Under the 4 mm top plate of a cart's lifting deck run two of these stiffeners, from nose to tail. Measure y from the cart's middle, with the nose negative, and depth from the plate's underside.

At y −497 and 492.5 they meet the deck's edge sheets. Ahead of y −260 there is a sensor's view to keep open, so nothing may hang lower than 18 mm. A fixed wall closes this slot from y −260 to −258.5, its top 23 mm down, or 21 mm when the deck sinks to its lower stop. From y −255.5 back, 28 mm is free, but only 26 mm in the first 4 mm, where a slotted front rib passes below. Five cross ribs, 4 mm thick, pass through at y −390, −176, 176, 258 and 380. They have to run unbroken from side to side, keeping their upper 9 mm.

A rack's beam presses at y −380 with up to 850 N on each stiffener. The deck itself rests on lifting screws at y −215 and 215. All is welded together and coated. 400 a year.

The shallow nose is the weak place. From the beam to the step is 124.5 mm, so the moment there is 850 × 124.5 = 106,000 N mm. An upright bar 8 mm thick and 18 mm deep has 432 mm³, which gives 245 MPa without any help from the plate. At 4 mm thick it would be 490 MPa, beyond S355.

Behind the step the rib deepens to 26 mm. The inner corner has a 4 mm radius, since a sharp one would gather stress just where the moment is high.

Five notches in the top edge, 4.2 mm wide and 9 mm deep, take the cross ribs. Those are slotted from below, so the two sets slide together and hold each other square for welding. The notches cut into the edge that the plate backs, and leave the lower edge whole.

At y −176 and 176 that backing is needed. Over the screws the moment reaches 850 × 165 = 140,000 N mm, and the 17 mm left under a notch has only 385 mm³: 364 MPa as a bare bar, beyond S355. With a 100 mm strip of the 4 mm plate it has 1,840 mm³ and sees 76 MPa; the nose, reckoned the same way, sees 105 MPa. So the rib must be welded to the plate close on both sides of these two notches.

Laser cutting gives outline, step and notches in one pass from 8 mm plate.

The part in OpenSCAD (millimetres):

```openscad
// Long rib, drawn flat: X is the cart's y, depth under the plate runs toward -Y, and the thickness lies along Z.

$fn = 96;

LENGTH = 1000;
Z_BROW = 218;
Z_TOP = 240;
SLOT_END = -260;
SKIN = 1.5;
LIFT_GAP = 3;
TOP_T = 4;
APRON_T = 3;
RIB_T = 4;
RIB_H = 26;
RIB_LAP = 9;
LONG_RIB_T = 8;
RIB_ROOT = 4;
BROW_RIB_Y = -390;
CROSS_RIB_YS = [-176, 176, 258, 380];
PLATE_PLAY = 0.2;
Z_UNDER = Z_TOP - TOP_T;
APRON_IN = SKIN + LIFT_GAP;
APRON_FRONT = SLOT_END + APRON_IN;

// The outline of a rib that is shallow over the slot, with a round root at its step.
module stepped_rib(nose, tail, high) {
    brow = Z_BROW - Z_UNDER;
    offset(r = -RIB_ROOT)
        offset(delta = RIB_ROOT)
            polygon([
                [nose, 0],
                [nose, brow],
                [APRON_FRONT, brow],
                [APRON_FRONT, -high],
                [tail, -high],
                [tail, 0]
            ]);
}

linear_extrude(height = LONG_RIB_T)
    difference() {
        stepped_rib(APRON_T - LENGTH / 2, LENGTH / 2 - APRON_IN - APRON_T, RIB_H);
        for (y = concat([BROW_RIB_Y], CROSS_RIB_YS))
            translate([y, 0])
                square([RIB_T + PLATE_PLAY, 2 * RIB_LAP], center = true);
    }
```
